- Swings a toy robot's left foot and lifts its left arm, once a second.
- Datum: hip pivot; x rearward, y up, z outward from the link's middle plane.
- Hip: fixed 6 mm post, 6.2 mm long between its stops.
- Ankle: 2 mm steel pin at (0, −70).
- Crank pin: 4.4 mm, circles at 3.5 mm radius about (6.5, −25). It must swing the link about 8° each way.
- Arm: a 2.4 mm peg lying fore and aft at y 7, z 11.8, its front end at x 10.1. Press it down and let it return, about 1.7 mm to either side of that height. If the arm is forced against the link, the link must yield unharmed; if it is lifted, it must come free.
- The link passes a body slot 4.8 mm wide, from y −32 down. Above y −29 the body leaves it room forward to x −6. A second link swings in parallel behind it, front edge at x 14.4.
- Worst load: 60 N fore or aft at the ankle with 168 N at the crank pin.
- 200,000 a year.

This link needs one stiff end and one springy end, and moulded PA6 can give both in a single piece.

The body is 3.8 mm thick, which leaves 0.5 mm each side in the slot. The crank pin runs in an upright slot, 4.6 × 12.6 mm, with 0.5 mm to spare at each end of its travel. A web of 4.6 mm stands on each side of it. Under the worst load the bending of the whole link puts 60 × 45 / 116 mm³ = 23 MPa on them. The pin also bends the web it presses on, like a beam about 11 mm long clamped at both ends. That adds 168 × 11 / 8 / 13.4 mm³ = 17 MPa. Together they make about 40 MPa, which is near the limit for damp nylon and needs a test. With a front web of 2.6 mm the same sum is 60 × 45 / 70 mm³ + 168 × 11 / 8 / 4.3 mm³ = about 90 MPa, twice what damp nylon bears. So the front edge stands at x −0.4 down to y −29, and is back at about 1.6 by y −32, for the body slot. This thins the front web to 3.5 mm at the lower end of the crank slot. There the pin's 168 × 11 / 8 / 7.8 mm³ = 30 MPa meets only 9 MPa from the whole link, again about 40 MPa. At full swing the front edge reaches x −4.5, which the body allows. The rear edge is at x 13.4, so the second link still clears it by 0.8 mm at full swing.

Hub and eye are 6 mm wide to resist tilting, with 0.15 mm of play on post and pin.

For the arm, a flat ledge reaches outward over the peg. It lies 12 mm behind the pivot, so 8° of swing moves it 1.7 mm. It stands on a leaf 1.5 mm thick, which I estimate gives 4 mm at 1.4 N. Nothing holds the peg from below, so the arm lifts freely.

The part in build123d (millimetres):

```python
"""Left drive link."""

import math
from functools import cache
from build123d import *

DRAFT = 1.0
RIB_DRAFT = 0.5
SHOULDER = (42.5, 99.5)
LEVER = (-7.2, -2.5)
LEVER_D = 2.4
PIN_D = 2
CLOSE_FIT = 0.15
HIP = (-18, 90)
CRANK_BACK = 6.5
CRANK_DROP = 25
CRANK_THROW = 3.5
LINK_L = 70
CRANK_PIN_D = 4.4
POST_D = 6
LINK_T, LINK_HUB_D, LINK_HUB_HALF, LINK_EYE_D = 3.8, 9, 3, 6.4
LEDGE_W, LEDGE_H, LEDGE_FORWARD, LEDGE_TIP_X, LEAF_T, LEAF_ROOT_X = 2.2, 2.4, 5.9, 38.6, 1.5, -4.2
LEDGE = (-LEDGE_FORWARD - HIP[0], SHOULDER[1] + LEVER[1] + LEVER_D / 2 + LEDGE_H / 2 - 0.1 - HIP[1])
LEAF_Y = (LEDGE[1] - LEAF_T / 2, LEDGE[1] + LEAF_T / 2)
# Both webs beside the crank slot are 4.6 thick; the front one draws back where the link enters the body's slot
DRIVE_LINK = [(-3, -73, 2.4), (3, -73, 2.4), (13.4, -59, 6), (13.4, -13, 8), (4, 3.5, 3), (LEAF_ROOT_X + LEAF_T, 3.5, 0.8), (LEAF_ROOT_X + LEAF_T, LEAF_Y[0], 1), (LEDGE[0], LEAF_Y[0]),
              (LEDGE[0], LEAF_Y[1]), (LEAF_ROOT_X, LEAF_Y[1], 2.5), (LEAF_ROOT_X, -3, 6), (-0.4, -19, 8), (-0.4, -29, 2), (1.6, -32, 3), (2.7, -40, 8), (6.9, -51, 6), (6.9, -57.5, 4), (-3, -67, 3)]
FOOT_X = 23.5


def slope(degrees):
    return math.tan(math.radians(degrees))


def box(x0, x1, y0, y1, r=0):
    return [(x0, y0, r), (x1, y0, r), (x1, y1, r), (x0, y1, r)]


def pad(at, w, h, r=0):
    return box(at[0] - w / 2, at[0] + w / 2, at[1] - h / 2, at[1] + h / 2, r)


def contour(corners, grow=0.0, z=0.0):
    """An outline as a wire at the height z, moved outward by grow."""
    points = [Vector(c[0], c[1], z) for c in corners]
    sense = math.copysign(1, sum(a.cross(b).Z for a, b in zip(points, points[1:] + points[:1])))
    turns = []
    for k, point in enumerate(points):
        a, b = (point - points[k - 1]).normalized(), (points[(k + 1) % len(points)] - point).normalized()
        bend, inward = math.atan2(a.cross(b).Z, a.dot(b)), (b - a).normalized()
        convex = math.copysign(1, bend) * sense
        point -= inward * (convex * grow / math.cos(bend / 2))
        if radius := sum(corners[k][2:]):
            radius = max(radius + convex * grow, 0.2)
            reach = radius * math.tan(abs(bend) / 2)
            turns.append((point - a * reach, point + inward * (radius / math.cos(bend / 2) - radius), point + b * reach))
        else:
            turns.append((point,))
    edges = []
    for turn, following in zip(turns, turns[1:] + turns[:1]):
        if len(turn) > 1:
            edges.append(Edge.make_three_point_arc(*turn))
        edges.append(Edge.make_line(turn[-1], following[0]))
    return Wire(edges)


def prism(corners, z0, z1, draft=RIB_DRAFT, grow=0.0):
    """An outline drawn from z0 to z1. It narrows by the draft, or widens if that is negative."""
    if not draft:
        return Solid.extrude(Face(contour(corners, grow, z0)), (0, 0, z1 - z0))
    return Solid.make_loft([contour(corners, grow, z0), contour(corners, grow - abs(z1 - z0) * slope(draft), z1)], ruled=True)


def pin(at, d, z0, z1, draft=RIB_DRAFT):
    """A round pin of the diameter d at z0, drafted like a prism."""
    plane, length = Plane((*at, z0), x_dir=(0.6, 0.8, 0), z_dir=(0, 0, z1 - z0)), abs(z1 - z0)
    return Solid.make_cone(d / 2, d / 2 - length * slope(draft), length, plane) if draft else Solid.make_cylinder(d / 2, length, plane)


def spun(points, at=(0, 0)):
    """A solid of revolution about Z from corners (radius, z, rounding)."""
    return Pos(*at) * Rot(0, 0, 127) * Solid.revolve(Plane.XZ * Face(contour(points)), 360, Axis.Z)


def bore(d, z0, z1, at=(0, 0), lead=0.3):
    """A straight bore with a lead-in at each end."""
    return spun([(0, z0), (d / 2 + lead, z0), (d / 2, z0 + lead), (d / 2, z1 - lead), (d / 2 + lead, z1), (0, z1)], at)


def link(corners):
    """A flat link with a hub at the hip and an eye at the ankle."""
    with BuildPart() as bar:
        add(prism(corners, -LINK_T / 2, LINK_T / 2, 0))
        add([pin(at, d, 0, way * LINK_HUB_HALF, DRAFT) for at, d in (((0, 0), LINK_HUB_D), ((0, -LINK_L), LINK_EYE_D - 0.8)) for way in (1, -1)])
        add([bore(POST_D + CLOSE_FIT, -LINK_HUB_HALF, LINK_HUB_HALF), bore(PIN_D + CLOSE_FIT, -LINK_HUB_HALF, LINK_HUB_HALF, (0, -LINK_L))], mode=Mode.SUBTRACT)
    return bar.part


@cache
def make_left_drive_link():
    with BuildPart() as drive:
        add(link(DRIVE_LINK))
        with BuildSketch():
            with Locations((CRANK_BACK, -CRANK_DROP)):
                SlotCenterToCenter(2 * CRANK_THROW + 1, CRANK_PIN_D + 0.2, rotation=90)
        extrude(amount=LINK_T, both=True, mode=Mode.SUBTRACT)
        add(prism(pad(LEDGE, LEDGE_W, LEDGE_H, 0.3), 0, LEDGE_TIP_X - FOOT_X))
        add(prism(pad(LEDGE, LEDGE_W, LEDGE_H, 0.3), 0, -LINK_T / 2, 0))
    return drive.part


result = make_left_drive_link()
```
